Both sides of a robot's wrist fork need closing, so 6,000 lids a year, and I'd like to pay for one mould only.

Each side is an open pocket with a 2 mm wall. Seen from outside, with the pitch axis as origin and z outward from the rim, the rim is a half round of 19.9 mm radius whose straight sides run back to a square end at x = −52.8. Bosses level with the rim take 2 mm thread-forming screws at (−10, ±15) and (−44, ±11.2); their heads are 3.8 mm across and 1.6 mm high.

The fork rolls about x. Its square end passes the flat front of the forearm, 0.5 mm away, and the forearm's side lies at z = 5.3. On one side a 1 mm lead crosses the pitch axis with its top at z = 3.2. There too, a flange 27.4 mm across round the axis and the lead's coupling stand above the rim but stay under z = 1, and forward of x = −10 the pocket is only 0.9 mm deep at its wall. On the other, nothing rises above the rim.

The screw positions are symmetrical about x, so one shape fits both sides without a mirrored twin. It only has to clear the fuller side. The ceiling is at 3.3 mm, over the lead at 3.2 mm, and with a 2 mm wall the lid is 5.3 mm high, level with the forearm's side.

The outer edge has a 4.2 mm chamfer everywhere except at the square end. There the full section runs out to the end, so no notch opens between fork and forearm as they roll past each other.

ABS in a two-plate mould is enough: all of it draws along z. The lid stands on its four screw tubes, 0.2 mm off the rim, and a 0.8 mm lip inside the wall locates it. The lip is interrupted at the screws, where the fork's bosses and their ties stand. Heads sink into 4.2 mm wells.

CAD program (FreeCAD, mm):

```python
"""Wrist cover."""

import FreeCAD as App
import Part
from FreeCAD import Vector
from math import cos, radians, sin, tan

HORN_SIDE = 1
WALL = 2
DRAFT = 1  # outer skins
FINE = 0.6  # ribs, bosses and pockets
CHAMFER = 4.2
SEAM = 0.2  # shadow gap between two shells
PLAY = 0.1  # a side, between mouldings and what they locate
ST2_CLEAR, ST2_WELL = 2.3, 4.2
TUBE_WALL = 1.1
SCREW_FLOOR = 2  # plastic under a head
WRIST_RADIUS, WRIST_LENGTH = 20, 52.8
WRIST_INNER, WRIST_FACE = 19.7, 30.7
WRIST_SCREWS = ((-10, 15), (-10, -15), (-44, 11.2), (-44, -11.2))
COVER_T = 5.3
COVER_LIP_H, COVER_LIP_T = 0.8, 1
FORK_ROOT_X = -35


def lean(height, draft=FINE):
    return abs(height) * tan(radians(draft))


def arch(r, end, z0, z1):
    """A half round about the origin whose sides run along x to a square end."""
    arc = Part.Arc(Vector(0, -r, z0), Vector(r, 0, z0), Vector(0, r, z0)).toShape()
    sides = Part.makePolygon([Vector(0, r, z0), Vector(end, r, z0), Vector(end, -r, z0), Vector(0, -r, z0)])
    return Part.Face(Part.Wire([arc] + sides.Edges)).extrude(Vector(0, 0, z1 - z0))


def pin(d, z0, z1, at=(0, 0), grow=0):
    """A round boss or hole that is d across at z0 and widens toward z1 by the draft."""
    base, h = Vector(at[0], at[1], z0), z1 - z0
    if grow:
        return Part.makeCone(d / 2, d / 2 + lean(h, grow), h, base)
    return Part.makeCylinder(d / 2, h, base)


def slab(r, end, z0, z1, edge):
    """A drafted slab whose outer edge is chamfered, except along its square end."""
    draw = lean(z1 - z0, DRAFT)
    top = r - draw
    skin = [
        (r, z0),
        (top + edge * sin(radians(DRAFT)), z1 - edge * cos(radians(DRAFT))),
        (top - edge, z1),
    ]
    left = [Vector(0, -y, z) for y, z in skin]
    right = [Vector(0, y, z) for y, z in reversed(skin)]

    half = [Vector(0, 0, z0)] + left + [Vector(0, 0, z1), Vector(0, 0, z0)]
    nose = Part.Face(Part.makePolygon(half)).revolve(Vector(0, 0, 0), Vector(0, 0, 1), 180)

    body = Part.Face(Part.makePolygon(left + right + left[:1])).extrude(Vector(end - 1, 0, 0))
    y = -2 * r
    profile = Part.makePolygon([
        Vector(0, y, z0),
        Vector(0, y, z1),
        Vector(end + draw, y, z1),
        Vector(end, y, z0),
        Vector(0, y, z0),
    ])
    body = body.common(Part.Face(profile).extrude(Vector(0, 4 * r, 0)))
    return nose.fuse(body).removeSplitter()


def cheek_outline(z, inset=0):
    """The radius and the square end of the outline at z, drawn in by inset."""
    inset += (z - WRIST_INNER) * tan(radians(DRAFT))
    return WRIST_RADIUS - inset, inset - WRIST_LENGTH


screws = [(x, HORN_SIDE * y) for x, y in WRIST_SCREWS]
seam = WRIST_FACE - COVER_T
lip = WALL + 1.5 * PLAY

room = slab(*cheek_outline(seam, lip + COVER_LIP_T), -COVER_LIP_H, COVER_T - WALL, 1.9)
room = room.cut([pin(ST2_WELL + 2 * TUBE_WALL, SEAM, COVER_T, at) for at in screws])

lid = arch(*cheek_outline(seam, lip), -COVER_LIP_H, SEAM)
lid = lid.cut([pin(2 * ST2_WELL, -COVER_LIP_H, SEAM, at) for at in screws if at[0] > FORK_ROOT_X])
lid = lid.cut([
    Part.makeBox(ST2_WELL, abs(y), SEAM + COVER_LIP_H, Vector(x - ST2_WELL / 2, min(y, 2 * y), -COVER_LIP_H))
    for x, y in screws if x < FORK_ROOT_X
])
lid = lid.fuse(slab(*cheek_outline(seam), SEAM, COVER_T, CHAMFER))
lid = lid.cut(room)
lid = lid.fuse([pin(ST2_WELL, 0, SEAM, at) for at in screws]).removeSplitter()
lid = lid.cut([pin(ST2_WELL, SCREW_FLOOR, COVER_T, at, FINE) for at in screws])
lid = lid.cut([pin(ST2_CLEAR, 0, COVER_T, at) for at in screws])

result = lid.removeSplitter()
Part.show(result)
```
